On a robot's arm, a bundle of cables and hoses 30 mm thick rolls over a round saddle whenever the elbow moves. Something has to stop it from climbing off sideways.

Datum is the saddle's centre, x across the arm and z toward the elbow. The saddle is a ring, 170 mm outside and 14 mm thick, standing 46 mm off the arm. Its top has four M6 threads on a 156 mm circle, at 45° to the axes. The bundle is clamped at (0, −118) under a 42 mm high clamp, and leaves to the left through (−140, −98) toward (−300, 37), crossing the edge of the arm's face at x = −128. Hold it in over at least 200 mm to the left.

The elbow axis is at (0, 362). A clamp on the forearm sweeps a 273 mm radius round it, at the height of the saddle's top. Daily wash-down; 100 a year.

A flat plate on top of the saddle is enough: with the arm's face it makes a 46 mm slot for a 30 mm bundle, and it passes over the 42 mm clamp. Left of x = −128 there is no arm behind the bundle, and the plate holds it on the outer side only, which is the side it would climb off.

The outline follows what moves. To the left it reaches x = −245, where the bundle swings most, with 100 mm corner radii so that no corner catches the cables. On the right it ends at x = 85, flush with the saddle. The upper edge dips in the middle and stays 275 mm from the elbow axis, just 2 mm outside the forearm clamp's sweep.

Four 6.6 mm holes take the M6 screws. The plate only guides cables, so 3 mm aluminium 5052 will do; it is light and stands wash-down under paint. A flat outline with four holes is one laser cut, with no tooling.

The laser leaves the edges square, and the moving bundle would chafe on them. The outline is therefore rounded to 1 mm on both faces before painting, with a hand router.

The plate also closes the ring's hollow, 142 mm wide. Laid on dry, it would let wash water seep in and stand there, so it is bedded in neutral-cure silicone sealant. This is spread over the whole of the saddle's top, so that it surrounds the four screws too and no water gets in through their holes.

CAD program (CadQuery, mm):

```python
"""Cable guard. The saddle's centre is at (0, 638), y runs toward the elbow, and the face at z = 3.04 is bedded in sealant on the saddle."""

import cadquery as cq

CORE_HOLES = (245, 638)
SADDLE_R = 85
SADDLE_T = 14
# (x, y) points; the third number rounds that corner
CABLE_GUARD, GUARD_T = [(85, 475, 30), (85, 727, 20), (0, 723, 200), (-120, 737, 80), (-245, 670, 100), (-245, 455, 100)], 3.04
GUARD_EDGE = 1  # rounds the outline on both faces, where the moving bundle rubs

part = cq.Workplane("XY").polyline([(x, y) for x, y, _ in CABLE_GUARD]).close().extrude(GUARD_T)
for x, y, radius in CABLE_GUARD:
    part = part.edges("|Z").edges(cq.selectors.NearestToPointSelector((x, y, GUARD_T / 2))).fillet(radius)

part = part.faces("|Z").edges().fillet(GUARD_EDGE)

result = (
    part.faces(">Z")
    .workplane(origin=(0, CORE_HOLES[1], GUARD_T))
    .polarArray(SADDLE_R - SADDLE_T / 2, 45, 360, 4)
    .hole(6.6)
)
```
